Please design the left wall of a stepped steel-framed supply. It slides rear end first into a switch bay, carries a 1.6 kg converter, and closes the case against radio noise. Indoor air, 4,000 a year.

Places are (along, up) in mm from the lower front corner. Outline: 442 long and 104 high, but 187 high over the first 165. The inner face lies 48.3 from the case's middle and the bay's wall 50, so nothing may stand proud.

M3 threads wait behind the wall at:
- front (10.5, 39), (10.5, 151)
- top (24, 178.5)
- step (150, 141), (150, 166)
- deck (190, 95.5), (302, 95.5), (400, 95.5)
- rear (433.5, 27), (433.5, 77)
- cross posts (50, 52), (193, 52)
- floor (55, 8.5), (223, 8.5), (391, 8.5)

The converter's clinched pillars have 5.4 mm shanks, at (52, 94), (149, 69), (171, 36), (260, 38) and (357, 52).

Only 1.7 mm lies between the inner face and the bay's wall, so the sheet is 1.2 mm steel DC01, which leaves 0.5 mm to slide. It stays flat and is turret punched, then zinc plated; the parts behind it bring the flanges.

The screw heads must sink into that sheet. A 90° countersink from 6.5 to 3.4 mm would be 1.55 mm deep and break through. At 120° it is 0.9 mm deep and leaves 0.3 mm, so all fifteen holes take thin 120° heads.

The five pillar holes are plain, 5.4 mm, for heads pressed flush from outside. The two rear corners are cut off by 2 mm, because they enter the bay first.

The model, in FreeCAD:

```python
"""Left side. X runs from the case's middle, Y along the case and Z up; the brief's lower front corner lies at Y 3, Z 14."""

import math

import FreeCAD as App
import Part
from FreeCAD import Vector

FACE_T = 3
T = 1.2
HALF = 49.5
EDGE = 8.5
CORNER = 2
FLOOR, DECK, ROOF, STEP, BACK = 14, 118, 201, 168, 445
MID = (FLOOR + DECK) / 2
SIDE_OUTLINE = [(FACE_T, FLOOR), (BACK - CORNER, FLOOR), (BACK, FLOOR + CORNER), (BACK, DECK - CORNER), (BACK - CORNER, DECK), (STEP, DECK), (STEP, ROOF), (FACE_T, ROOF)]
CSK_D = 6.5
CSK_CONE = 120
CLEAR_M3 = 3.4
STANDOFF_D = 5.4
SIDE_SCREWS = {"front": [(13.5, 53), (13.5, 165)], "lid": [(27, ROOF - EDGE)], "step": [(153, 155), (153, 180)], "deck": [(y, DECK - EDGE) for y in (193, 305, 403)],
               "rear": [(BACK - EDGE, MID + j * 25) for j in (-1, 1)], "post": [(53, MID), (196, MID)], "floor": [(y, FLOOR + EDGE) for y in (58, 226, 394)]}
BOARD_HOLES = [(55, 42), (55, -42), (152, 17), (174, -16), (263, -14), (360, 0)]
BOARD_SCREWS = BOARD_HOLES[:1] + BOARD_HOLES[2:]  # each side uses the upper one of the two front holes

INWARD = Vector(1, 0, 0)

outline = [Vector(-HALF, y, z) for y, z in SIDE_OUTLINE]
side = Part.Face(Part.makePolygon(outline + outline[:1])).extrude(INWARD * T)

screws = [Vector(-HALF, y, z) for spots in SIDE_SCREWS.values() for y, z in spots]
standoffs = [Vector(-HALF, x, MID + y) for x, y in BOARD_SCREWS]
csk_depth = CSK_D / 2 / math.tan(math.radians(CSK_CONE / 2))

holes = [Part.makeCylinder(CLEAR_M3 / 2, T, p, INWARD) for p in screws]
holes += [Part.makeCylinder(STANDOFF_D / 2, T, p, INWARD) for p in standoffs]
sinks = [Part.makeCone(CSK_D / 2, 0, csk_depth, p, INWARD) for p in screws]

side = side.cut(holes).cut(sinks)

result = side
Part.show(result)
```
